- Hand lever that sets a spreader's flow and shuts it off.
- Datum: the pivot, a fixed 10 mm sleeve. Friction bushes of 22 mm press on both faces and hold the lever with 2.6 Nm.
- It passes through a slot 7 mm wide in a plate whose top is 47 mm above the pivot, and swings 64 degrees: from 5 degrees behind upright (open) to 59 degrees ahead (shut).
- Open, its rear edge meets a stop 35.6 mm behind the pivot, 51 mm up. Shut, its front edge meets the slot's end, 60.7 mm ahead, 47 mm up.
- Control rod: M5 shoulder screw, 25 mm up and 6 mm behind the pivot with the lever upright.
- Soft grip to one side, with a socket for a 4 x 22 mm flat, 54 mm deep.
- Hand force: 50 N at most in use; 150 N in a jam.
- Outdoors; 20,000 a year.

The grip's socket asks for a 4 x 22 mm flat, and 4 mm leaves 1.5 mm on each side in the slot, so the lever is one piece of steel strip.

The two stops place the strip: its middle runs 20 mm behind the pivot. At the pivot it widens to an eye 24 mm across, so the 22 mm friction bushes bear fully.

The hand sits 168 mm up, where 2.6 Nm of friction takes only 15 N. The top is folded sideways into an 80 mm handle, so the hand pulls about 52 mm off the strip's plane. In a jam, 150 N gives 55 MPa in bending and about 75 MPa in twist, or some 140 MPa together. S355 leaves a margin of 2.5.

The outline and the 10.4 mm pivot hole are stamped, the handle is folded, and the rod's hole is drilled and tapped M5. The lever is then painted against rust, with the thread plugged.

CAD program (CadQuery, mm):

```python
"""Lever, laid flat: the pivot's axis is z, x runs up the lever, y points behind it and z to the handle's side."""

import math

import cadquery as cq

LEVER_T, LEVER_W, LEVER_OFFSET, LEVER_L, LEVER_REACH, LEVER_BEND = 4, 22, 20, 170, 80, 4
CRANK = (25, 6)
CRANK_THREAD = 5
PIVOT_HOLE = 10.4


def lever_outline(length):
    """Corners and radii of the lever in the flat, from its pivot along x."""
    front, rear, eye = LEVER_OFFSET - LEVER_W / 2, LEVER_OFFSET + LEVER_W / 2, 12
    return [(-eye, -eye, 11), (eye, -eye, 11), (CRANK[0] + 2 * eye, front, 11), (length, front, 0), (length, rear, 0), (2, rear, 6), (-eye, eye, 6)]


LEVER_KNEE = LEVER_L - LEVER_T - LEVER_BEND

corners = lever_outline(LEVER_KNEE)
lever = (
    cq.Workplane("XY")
    .polyline([c[:2] for c in corners])
    .close()
    .moveTo(0, 0)
    .circle(PIVOT_HOLE / 2)
    .moveTo(*CRANK)
    .circle(CRANK_THREAD / 2)
    .extrude(LEVER_T)
)
for x, y, radius in corners:
    if radius:
        lever = lever.edges(cq.selectors.NearestToPointSelector((x, y, LEVER_T / 2))).fillet(radius)

# Bend and sideways handle
outer = LEVER_T + LEVER_BEND
s = math.sqrt(0.5)
arm = (
    cq.Workplane("XZ", origin=(0, LEVER_OFFSET + LEVER_W / 2, 0))
    .moveTo(LEVER_KNEE, 0)
    .threePointArc((LEVER_KNEE + outer * s, outer - outer * s), (LEVER_L, outer))
    .lineTo(LEVER_L, LEVER_REACH)
    .lineTo(LEVER_L - LEVER_T, LEVER_REACH)
    .lineTo(LEVER_L - LEVER_T, outer)
    .threePointArc((LEVER_KNEE + LEVER_BEND * s, outer - LEVER_BEND * s), (LEVER_KNEE, LEVER_T))
    .close()
    .extrude(LEVER_W)
    .faces(">Z")
    .edges("|X")
    .fillet(2)
)

result = lever.union(arm)
```
